A drone's main motor stands on four posts, and this piece takes their load into the frame.
- Origin: rotor axis, x aft.
- Posts: 10 mm across, M4, at (-33, ±21) and (52, ±21).
- The front pair lies under the 88 mm motor, so its screws can only go in from below, into threads in the posts. The rear pair is screwed from above, and nobody can hold a nut beneath.
- Frame: two side plates with inner faces at y ±30, each 2 mm thick, with slots 18.5 long and 3.2 high centred at x -18 and 40.
- A speed controller hangs below on two M3 screws at (-33, 0) and (7, 0); the threads are in the controller.
- The motor's three leads, 3.2 mm thick, come down at x 26 and turn forward close above this piece.
- Loads: 47 N upwards and 2 N m about the rotor axis.
- 100 a year.

The rear screws decide the material. They need captive threads, and clinch nuts only hold in ductile metal, so this is 6061 aluminium, 3 mm thick to suit the frame's slots. The nuts press in from below; tightening a screw from above draws them further home.

The outline is cut by laser. The holes for nuts and screws are drilled afterwards in a jig: 5.4 mm for the nuts, 4.5 mm clearance for the front pair and 3.4 mm for the controller.

Two tabs a side, 16 mm wide, go into the side plates, with round reliefs at their roots. Epoxy in the slots takes up their play and holds the tabs. The posts' centres lie only 9 mm inside those plates, so the 9 to 14 N on each bends the plate hardly at all. That leaves the middle idle, and two windows 38 mm wide save about 15 g there.

CAD program (CadQuery, mm):

```python
"""Motor plate."""

import cadquery as cq

sides = (-1, 1)  # left, right
clear = {2: 2.4, 2.5: 2.9, 3: 3.4, 4: 4.5}  # clearance holes
frame_half, plate_t = 30, 2
motor_plate_t = 3
tab_l = 16
motor_plate_tabs = (-18, 40)
main_esc_x = -13
main_esc_holes = [(main_esc_x + a * 20, 0) for a in sides]
phase_x = 26  # the motor's leads come down here, over the rear window
front_feet, rear_feet = ([(x, s * 21) for s in sides] for x in (-33, 52))


def panel(x0, x1, y0, y1, r):
    return (
        cq.Workplane("XY")
        .moveTo((x0 + x1) / 2, (y0 + y1) / 2)
        .rect(x1 - x0, y1 - y0)
        .extrude(motor_plate_t)
        .edges("|Z")
        .fillet(r)
    )


def tabbed(x0, x1, tabs):
    """A shelf between the side plates. Each tab has a relief at its roots."""
    reliefs = [(x + a * (tab_l / 2 + 1.5), b * frame_half) for x in tabs for a in sides for b in sides]
    tab_plates = (
        cq.Workplane("XY")
        .pushPoints([(x, b * (frame_half + plate_t / 2)) for x in tabs for b in sides])
        .rect(tab_l, plate_t)
        .extrude(motor_plate_t)
    )
    return (
        panel(x0, x1, -frame_half, frame_half, 3)
        .pushPoints(reliefs)
        .circle(1.5)
        .cutBlind(motor_plate_t)
        .union(tab_plates)
    )


clinch_hole = {3: 4.2, 4: 5.4}


def make_motor_plate():
    return (
        tabbed(-42, 61, motor_plate_tabs)
        .cut(panel(phase_x - 8, phase_x + 17, -19, 19, 5))
        .cut(panel(-25, -1, -19, 19, 5))
        .pushPoints(rear_feet)
        .circle(clinch_hole[4] / 2)
        .cutBlind(motor_plate_t)
        .pushPoints(front_feet)
        .circle(clear[4] / 2)
        .cutBlind(motor_plate_t)
        .pushPoints(main_esc_holes)
        .circle(clear[3] / 2)
        .cutBlind(motor_plate_t)
    )


result = make_motor_plate()
```
